- Job: the undriven journal of a mulching drum that turns at 2,500 rpm.
- Datum: the drum's end face, outward positive.
- Drum: steel tube, 168 mm outside and 136 mm inside.
- Bearing: bore 50, 28 wide, from +15 to +43. Its inner ring must be clamped by a 60 mm washer, 6 thick, and an M12 × 25 screw.
- Seal: its lip runs between −18 and −10 on a hardened sleeve, 59.96 bore and 25 long, shrunk onto the stub.
- Bearing housing: its fixed nose, 132 mm across, reaches into the drum to −20. The drum can float 4 mm each way.
- Load: 5 kN radially at the bearing, from jolts.
- Wire, grit and heat from cutting; 40 a year.

Weld heat would spoil finished seats, so the order of work shapes this part. I turn it from S355 bar, which welds well to the tube, leave 0.45 mm on the seats and grind them once the drum is welded.

A plug 135.8 mm across and 40 mm long centres the stub in the tube. Its 8 mm bevel takes the weld flush. The plug's face lies at −26, so 2 mm remain to the housing's nose when the drum has floated fully outward.

From there a 60 mm seat carries the seal sleeve and ends as the bearing's shoulder. The bearing seat is 50.01 mm, a light press fit. It's 27.5 mm long, half a millimetre shorter than the ring, so the washer clamps the ring and not the shaft. Each seat starts with a 4 mm relief for the grinding wheel. For grinding, the drum turns between centres. A square mouth on the M12 hole couldn't seat a centre truly, so the hole has a 60° countersink, 16 mm across. Its cone cuts 5 mm into the thread; the screw reaches 18.5 mm in and still holds in 13.5 mm of full thread. The other centre sits in the drive stub, so I ask that stub's designer for the same countersink. At the plug, 5 kN on 55 mm gives 13 MPa.

The model, in CadQuery:

```python
"""Idle stub. z = 0 is the plug's face, 26 mm inside the drum's end face, and z points outward."""

import math
import cadquery as cq

PITCH = {3: 0.5, 4: 0.7, 5: 0.8, 6: 1, 8: 1.25, 10: 1.5, 12: 1.75, 16: 2}  # ISO 261, coarse
HEAVY = 12
SEAT_GRIP = 0.01
ROTOR_BEARING = {"bore": 50, "outside": 90, "width": 28}
HEAD_HALF = 660
HEAD_OUT = HEAD_HALF + HEAVY
DRUM_D, DRUM_WALL, STUB_PLUG, STUB_BEVEL = 168, 16, 40, 8
BEARING_FLOAT = 4  # each way at the left bearing: 3 for the welded frame's width and 1 for a warm drum
DRUM_GAP, LABYRINTH = BEARING_FLOAT + 2, 20  # each end of the drum runs over its housing's nose, which keeps wire and grit from the seal
DRUM_HALF = HEAD_HALF - DRUM_GAP
STUB_FACE = DRUM_HALF - LABYRINTH - DRUM_GAP
BEARING_AT = -3  # from the side plate's outer face
STUB_SEAL_D = 60


def half_section(steps):
    """The section of a turned piece from (diameter, z); a third number chamfers that corner."""
    points, corners = [cq.Vector(s[0] / 2, s[1]) for s in steps], []
    for k, (p, step) in enumerate(zip(points, steps)):
        if len(step) > 2:
            corners += [p + (q - p).normalized() * step[2] for q in (points[k - 1], points[(k + 1) % len(points)])]
        else:
            corners.append(p)
    return cq.Workplane("XZ").polyline([(p.x, p.y) for p in corners]).close()


def tapped(body, d, depth, mouth):
    """Blind tapped hole, down from its mouth; the tap drill goes three pitches further."""
    top = cq.Workplane("XY", origin=mouth)
    thread = top.circle(d / 2).extrude(-depth)
    drill = top.circle(round(d - PITCH[d], 1) / 2).extrude(-(depth + 3 * PITCH[d]), combine=False)
    return body.cut(thread).cut(drill)


STUB_SHOULDER = HEAD_OUT + BEARING_AT - STUB_FACE
STUB_STEP = STUB_SHOULDER + ROTOR_BEARING["width"] - 0.5
STUB_RELIEF = (4, 0.5)
CENTRE_D, CENTRE_ANGLE = 16, 60  # countersink of the screw's hole, which seats a centre for grinding
STUB_SEATS = [(STUB_SEAL_D, 0, STUB_SHOULDER), (ROTOR_BEARING["bore"] + SEAT_GRIP, STUB_SHOULDER, STUB_STEP)]

plug, (width, less) = DRUM_D - 2 * DRUM_WALL - 0.2, STUB_RELIEF
steps = [step for d, start, end in STUB_SEATS for step in ((d - less, start), (d - less, start + width), (d, start + width), (d, end, 1))]
stub = half_section([
    (0, -STUB_PLUG),
    (plug, -STUB_PLUG, 2),
    (plug, 0, STUB_BEVEL),
    *steps,
    (CENTRE_D, STUB_STEP),
    (0, STUB_STEP - CENTRE_D / 2 / math.tan(math.radians(CENTRE_ANGLE / 2))),
]).revolve(360, (0, 0, 0), (0, 1, 0))
stub = tapped(stub, 12, 24, (0, 0, STUB_STEP))

result = stub
```
